Every arm of a six-rotor drone carries a navigation lamp that must shine downward, and it needs a housing on the side of the 45 mm arm tube, 360 a year. Two M3 nuts sit on the tube's side, 16 mm either way along the arm from the housing's centre, their heads 0.8 mm proud; a thin lead comes out between them. The bought lamp has a body 12 mm in diameter and 10 mm deep behind a 16 mm lens, and the housing lives in sun, rain and the propeller's wash.

At 360 a year a small mould pays, and ASA stands sun and rain without paint. The housing is a hollow box with a 2 mm wall, open toward the arm. Everything is drawn in that one direction, with 2 degrees of draft on the shell and 1 on the posts, so the mould needs no slides.

The box is 57 mm long and 50 mm high and stands out to 53 mm from the arm's axis. Its two end walls are cut to the tube's round, so it sits astride the side and cannot rock, and the lead is covered. The top and bottom walls stop 3.4 mm clear of the tube: rain can run in above and out again below, so the lamp's back and its lead must stand being wet.

Two hollow posts reach in to the nut heads, 23.3 mm from the axis. The screws sit at the bottom of 7.2 mm sinks on 3 mm of plastic, so they clamp post on nut and do not bend the shell.

The lamp's 12.2 mm hole is in the underside, across the mould's draw, so it is drilled in a jig afterwards.

CAD program (CadQuery, mm):

```python
"""Lamp block. The origin lies on the arm's axis."""

import cadquery as cq

CLEAR = {3: 3.4, 4: 4.5, 5: 5.5, 6: 6.6, 8: 9}  # clearance holes
RIVET_NUTS = {3: (5, 8, 0.8, 9, 3.7, 3.7), 5: (7, 10, 1, 13, 5.5, 5.6)}  # hole, head, its height, length, thread's length, neck's bore
ARM_D = 45
LAMP_L = 57
LAMP_OUT = 53
LAMP_H = 50
LAMP_PITCH = 32
LAMP_Y = -38
LAMP_D = 12
LAMP_IN, LAMP_WALL, LAMP_ROUND, LAMP_DRAFT, LAMP_SEAT, LAMP_SINK = 12, 2, 6, 2, 3, 7.2
LAMP_POST = ARM_D / 2 + RIVET_NUTS[3][2]


def lamp_shell(inset):
    outline = (
        cq.Sketch()
        .rect(LAMP_L - 2 * inset, LAMP_H - 2 * inset)
        .vertices()
        .fillet(LAMP_ROUND + 2 - inset)
        .reset()
    )
    return (
        cq.Workplane("XZ", origin=(0, -LAMP_IN, 0))
        .placeSketch(outline)
        .extrude(LAMP_OUT - LAMP_IN - inset, taper=LAMP_DRAFT)
        .faces("<Y")
        .edges()
        .fillet(LAMP_ROUND - 2 - inset)
    )


LAMP_SCREWS = [(s * LAMP_PITCH / 2, 0) for s in (-1, 1)]


def lamp_envelope():
    """The block's outside, with the sinks for its screws."""
    sinks = (
        cq.Workplane("XZ", origin=(0, -LAMP_POST - LAMP_SEAT, 0))
        .pushPoints(LAMP_SCREWS)
        .circle(LAMP_SINK / 2)
        .extrude(LAMP_OUT, taper=-1)
    )
    return lamp_shell(0).cut(sinks)


def lamp_seat():
    """On the block's underside; z points into it."""
    return cq.Location((0, -LAMP_IN, -LAMP_H / 2), (1, 0, 0), -LAMP_DRAFT) * cq.Location((0, LAMP_Y + LAMP_IN, 0))


posts = (
    cq.Workplane("XZ", origin=(0, -LAMP_POST, 0))
    .pushPoints(LAMP_SCREWS)
    .circle((LAMP_SINK + 3.4) / 2)
    .extrude(LAMP_OUT, taper=-1)
)
room = lamp_shell(LAMP_WALL).cut(posts)

arm = cq.Workplane("YZ").circle(ARM_D / 2).extrude(LAMP_L, both=True)
screws = (
    cq.Workplane("XZ")
    .pushPoints(LAMP_SCREWS)
    .circle(CLEAR[3] / 2)
    .extrude(LAMP_POST + LAMP_SEAT)
)
lamp = cq.Workplane(cq.Plane(lamp_seat())).cylinder(3 * LAMP_WALL, LAMP_D / 2 + 0.1)

block = lamp_envelope().cut(room).cut(arm).cut(screws).cut(lamp)

result = block
```
